In a parallel linkage on a glass-handling arm, a 20 mm pin turns in a housing that crosses a box tube from side to side. The tube is either 44.45 mm square with a 3 mm wall and 32 mm of flat on its side, or 101.6 mm wide and 50.8 mm high. A link runs on each side, with 117 mm between the inner faces of the pair. The pin turns in two wrapped bushes, 23 mm outside and 20 mm long, one near each end. A jammed linkage can load the pin with 5.5 kN; normal loads are far lower. The tube's cross holes will be cut to suit. 1,080 are needed a year.

One sleeve can serve both tubes if its length follows the links and not the tube. At 116 mm it leaves 0.5 mm to each link, and holds the bushes as far apart as the space allows.

The outside is 28.575 mm, which fits within the 32 mm flat of the smaller tube. With a 23 mm bore the wall is 2.8 mm. On that tube each end stands out 36 mm, and half the jammed load bends it with about 70 N m: 52 MPa. Each bush then sees 2,750 / (20 x 20) = 7 MPa.

It is sawn from S235 tube with a wall of about 3 mm, faced, and bored to 22.9 mm, with a small lead at each bore for pressing the bushes in. A tube's own bore can stray by 0.1 mm, too much for their press fit. Welding shrinks the bore slightly, so a hand reamer goes through afterwards and brings it to the 23 mm drawn, to H7, before the bushes are fitted.

CAD program (build123d, mm):

```python
"""Pivot sleeve."""

from build123d import *

SLEEVE_D = 28.575
SLEEVE_L = 116
PIN_SEAT = 23


def turned(profile):
    """A round piece about z, from the (diameter, z) corners of its section."""
    with BuildPart() as part:
        with BuildSketch(Plane.XZ):
            Polygon(*[(d / 2, z) for d, z in profile], align=None)
        revolve(axis=Axis.Z)
    return part.part


outside = SLEEVE_D
bore = PIN_SEAT
length = SLEEVE_L
lead = 0.5

result = turned([(bore + 2 * lead, 0), (outside - 2 * lead, 0), (outside, lead), (outside, length - lead), (outside - 2 * lead, length), (bore + 2 * lead, length), (bore, length - lead), (bore, lead)])
```
